- One of four soft mounts under a toy aircraft's control board, which carries a gyro. The board with its parts weighs 15 g.
- Datum: the shoulder of a plastic post, 6.5 mm across there. A nose rises from it, 3.8 mm across at its top, which is at 10.1 mm.
- The board is 1.2 mm thick, with its underside at 5 mm and a 5 mm hole round the nose.
- A screw with a 7 mm washer seats on the nose's top.
- Propeller blades shake the craft at up to 167 Hz, the motors at 384 Hz in hover. The board must resonate at neither.
- It is fitted by hand and must not work loose.
- Number a year: 120,000.

The resonance belongs midway between 167 and 384 Hz in ratio, near 255 Hz. For 15 g that takes 39 N/mm from the four mounts together.

Each is a silicone grommet, 7 mm across with a 3.8 mm bore, so its ring has 27 mm² of section. With 5 mm of rubber below the board and 5 above, a modulus of 0.9 MPa gives 8 x 0.9 x 27 / 5 = 39 N/mm. That is a rubber of about 30 Shore A.

A groove, 5 mm across and 1.2 wide, takes the board. The top edge has a 0.3 mm chamfer, which helps it through the hole from below.

Free, the grommet is 11.2 mm high. The washer stops on the nose at 10.1, so the rubber is always squeezed by 1.1 mm, however hard the screw is turned. That keeps it from working loose. The mould parts along the axis, because of the groove, and a pin forms the bore.

CAD program (CadQuery, mm):

```python
"""Board damper."""

import cadquery as cq

LEAD_IN = 0.3
BOARD_T = 1.2
POST_NOSE = 3.8
BOARD_HOLE = 5
DAMPER_D = 7
DAMPER_BELOW = 5
DAMPER_ABOVE = 5


def tube(outside, inside, height):
    return cq.Workplane("XY").circle(outside / 2).circle(inside / 2).extrude(height)


damper = (
    cq.Workplane("XY")
    .circle(DAMPER_D / 2)
    .extrude(DAMPER_BELOW + BOARD_T + DAMPER_ABOVE)
    .faces(">Z")
    .edges()
    .chamfer(LEAD_IN)
    .cut(tube(DAMPER_D + 1, BOARD_HOLE, BOARD_T).translate((0, 0, DAMPER_BELOW)))
    .cut(cq.Workplane("XY").circle(POST_NOSE / 2).extrude(2 * DAMPER_D))
)

result = damper
```
